One half of a fan wheel has 48 sheet-metal blades standing on a plate that drives them; design that plate. The wheel turns at 1,350 rpm. From the axis, each blade has two claws, at radii of 102.8 and 118.2 mm, 3 mm wide and 0.6 thick, which pass through the plate and are bent over its far side. The inner claw lies 20° off the radius and the outer one 67° off it, to the other side. Round the axis, the outer claw stands 3.5° from the inner one, on the side to which it leans as it runs outward. The blades' outer edges reach a radius of 119 mm.

At the centre is a hub 29 mm in diameter with a flange behind the plate, joined by four 4 mm rivets on a 43 mm circle. The wheel has to pass an opening 245 mm high. Each blade pulls outward with 28 N, half of it on this plate, and the whole wheel takes 3.9 N m through the rivets. 6,000 a year.

The loads are small: 14 N from each blade, and 3.9 / (4 x 0.0215) = 45 N on each rivet. What matters is that 96 slots sit in the right places, since they set the blades' pitch and the wheel's balance. One blanking die that cuts outline, bore and slots together fixes them, and 6,000 a year justifies it.

The sheet is 1.2 mm galvanised steel. The diameter is 243 mm, which leaves about 2.5 mm of rim outside the outer slots and still passes the 245 mm opening.

Slots are 3.4 x 1.25 mm. A 0.6 mm claw could do with less, but a punch thinner than the sheet it cuts would break early. The claw's back therefore bears on one wall of the slot, with 0.07 mm of play, and the spare width lies on the other side.

The 29.1 mm bore centres the disc on the hub, and four 4.1 mm holes take the rivets.

CAD program (CadQuery, mm):

```python
"""Centre disc."""

import math

import cadquery as cq

THIN = 0.61
STOUT = 1.21
RIVET_HOLE = 4.1
WHEEL_D = 243
BLADES = 48
BLADE = [(4.5, 9, 90), (4.5, 0, 0)]
BLADE_ROOT = 100.7
BLADE_LEAN = -20
CLAW_SLOT, CLAW_PLAY = (3.4, 1.25), 0.07  # the claw's back bears on the slot's wall
HUB_D = 29
HUB_PCD = 43
HUB_RIVETS = 4


def turned(angle):
    return cq.Location((0, 0, 0), (0, 0, 1), angle)


def face_lands(legs, thickness, start=(0, 0), heading=0):
    """The middles of the flats on the underside of bent sheet. Each leg is a flat and a bend; a positive angle turns toward the metal."""
    at = cq.Location((*start, 0)) * turned(heading)
    lands = []
    for flat, radius, angle in legs:
        if flat:
            lands.append(at * cq.Location((flat / 2, 0, 0)))
            at = at * cq.Location((flat, 0, 0))
        if angle:
            r = math.copysign(radius + thickness * (angle > 0), angle)
            at = at * cq.Location((0, r, 0)) * turned(angle) * cq.Location((0, -r, 0))
    return lands


BLADE_LANDS = face_lands(BLADE, THIN, (BLADE_ROOT, 0), BLADE_LEAN)
CLAW_SLOTS = [
    turned(i * 360 / BLADES) * land * cq.Location((0, CLAW_SLOT[1] / 2 - CLAW_PLAY, 0))
    for i in range(BLADES)
    for land in BLADE_LANDS
]
DISC_BORE = HUB_D + 0.1

result = (
    cq.Workplane("XY")
    .circle(WHEEL_D / 2)
    .circle(DISC_BORE / 2)
    .pushPoints(CLAW_SLOTS)
    .rect(*CLAW_SLOT)
    .polarArray(HUB_PCD / 2, 45, 360, HUB_RIVETS)
    .circle(RIVET_HOLE / 2)
    .extrude(STOUT)
)
```
